A robot's screen head nods on a level shaft between two upright supports. This one also carries the angle encoder and the end stops. 100 a year.

Datum: the shaft's axis at the support's inner face; x forward, y up, z outward.
- Turntable: 4 mm plate, its top at y = −109, with a slot 18.25 × 8.25 under the support, and M4 clearance holes at x = ±19.
- Bearing: 12 × 24 × 6, its inner ring 16 mm across outside. It is a press fit on the shaft and goes on together with this part.
- Magnet in the shaft's end: its face at z = 7. The encoder, fixed by M3 screws at x = ±17, needs a gap of 0.5 to 2 mm.
- Stop posts: 12 mm across, M5 threads, on the inner face at (20.7, −18.8) and (−15.1, −23.5); up to 475 N each.
- A pull of 100 N at the head's edge puts 217 N fore and aft on the nearer bearing: half the pull, and 17 N m over the 102 mm between the two bearings.

The magnet fixes the thickness. With the outer face at z = 8 the encoder has a 1 mm gap, and 8 mm also holds the 6 mm bearing behind a 2 mm lip. So the cheek is cut from 8 mm 6061-T6 by laser, and only the bearing seat is milled.

The lip's bore is 20 mm, wider than the 16 mm inner ring. A tube can reach through it and press the bearing onto the shaft by that ring, with no force through the balls. The encoder then covers the hole.

At the foot a tab, 18 mm long, drops 3.5 mm into the turntable's slot and takes the fore-and-aft force. Two M4 screws enter the edge from below. Their overturning load is small: 217 × 109 = 24 N m on a foot 56 mm long, or 0.5 kN on the farther screw.

M5 clearance holes take the stop posts' screws, and an upright slot of 22 × 50 lightens the middle.

The part in CadQuery (millimetres):

```python
"""Sensor cheek."""

import math
import cadquery as cq


def sin(angle):
    return math.sin(math.radians(angle))


def cos(angle):
    return math.cos(math.radians(angle))


TILT_Z = 990
TILT_DOWN = 10
TILT_UP = 25
SEAT = 0.01
ENCODER_PITCH = 34
TURNTABLE_Z = 877
TURNTABLE_T = 4
STOP_POST_D = 12
CHEEK_T = 8
CHEEK_SCREW_Y = 19
CHEEK_TAB = 18
CHEEK_FOOT = TURNTABLE_Z + TURNTABLE_T - TILT_Z
TILT_BEARING = (12, 24, 6)
TILT_PIN_D = 6
TILT_STOP_R = 28
OVERRUN = 4
PITCH = {3: 0.5, 4: 0.7, 5: 0.8, 6: 1}  # ISO coarse threads
CLEAR = {3: 3.4, 4: 4.5, 5: 5.5, 6: 6.6}  # ISO 273 clearance holes


def tapped(part, plane, points, size, depth):
    """Blind threads, with their core holes three pitches deeper."""
    return (
        part.copyWorkplane(cq.Workplane(plane))
        .pushPoints(points)
        .hole(size, depth)
        .copyWorkplane(cq.Workplane(plane))
        .pushPoints(points)
        .hole(size - PITCH[size], depth + 3 * PITCH[size])
    )


ENCODER_HOLES = [(-ENCODER_PITCH / 2, 0), (ENCODER_PITCH / 2, 0)]
CHEEK_LIP_D = 20


def cheek(outline):
    """One of the shaft's two upright supports: the tilt axis is z, its inner face z = 0."""
    tab = (
        cq.Workplane("XY")
        .center(0, CHEEK_FOOT)
        .rect(CHEEK_TAB, 2 * TURNTABLE_T - 1)
        .extrude(CHEEK_T)
    )
    part = (
        cq.Workplane("XY")
        .polyline(outline)
        .close()
        .extrude(CHEEK_T)
        .edges("|Z and >Y")
        .fillet(6)
        .union(tab)
        .pushPoints([(-4, -62)])
        .slot2D(50, 22, 90)
        .cutBlind(CHEEK_T)
        .pushPoints([(0, 0)])
        .circle(CHEEK_LIP_D / 2)
        .cutBlind(CHEEK_T)
        .pushPoints([(0, 0)])
        .circle((TILT_BEARING[1] - SEAT) / 2)
        .cutBlind(TILT_BEARING[2])
        .cut(cq.Solid.makeCone(TILT_BEARING[1] / 2 + 0.4, TILT_BEARING[1] / 2 - 0.1, 0.5))
    )
    foot = cq.Plane(origin=(0, CHEEK_FOOT, CHEEK_T / 2), xDir=(1, 0, 0), normal=(0, -1, 0))
    return tapped(part, foot, [(-CHEEK_SCREW_Y, 0), (CHEEK_SCREW_Y, 0)], 4, 10)


TILT_STOP_ANGLE = math.degrees(math.asin((STOP_POST_D + TILT_PIN_D) / 2 / TILT_STOP_R)) + OVERRUN
TILT_STOPS = [(TILT_STOP_R * sin(angle), -TILT_STOP_R * cos(angle)) for angle in (-TILT_STOP_ANGLE - TILT_UP, TILT_STOP_ANGLE + TILT_DOWN)]

outer_face = cq.Workplane("XY", origin=(0, 0, CHEEK_T))

result = (
    cheek([(-28, CHEEK_FOOT), (28, CHEEK_FOOT), (28, 19), (-28, 19)])
    .copyWorkplane(outer_face)
    .pushPoints(ENCODER_HOLES)
    .hole(3)
    .pushPoints([(-x, y) for x, y in TILT_STOPS])
    .hole(CLEAR[5])
)
```
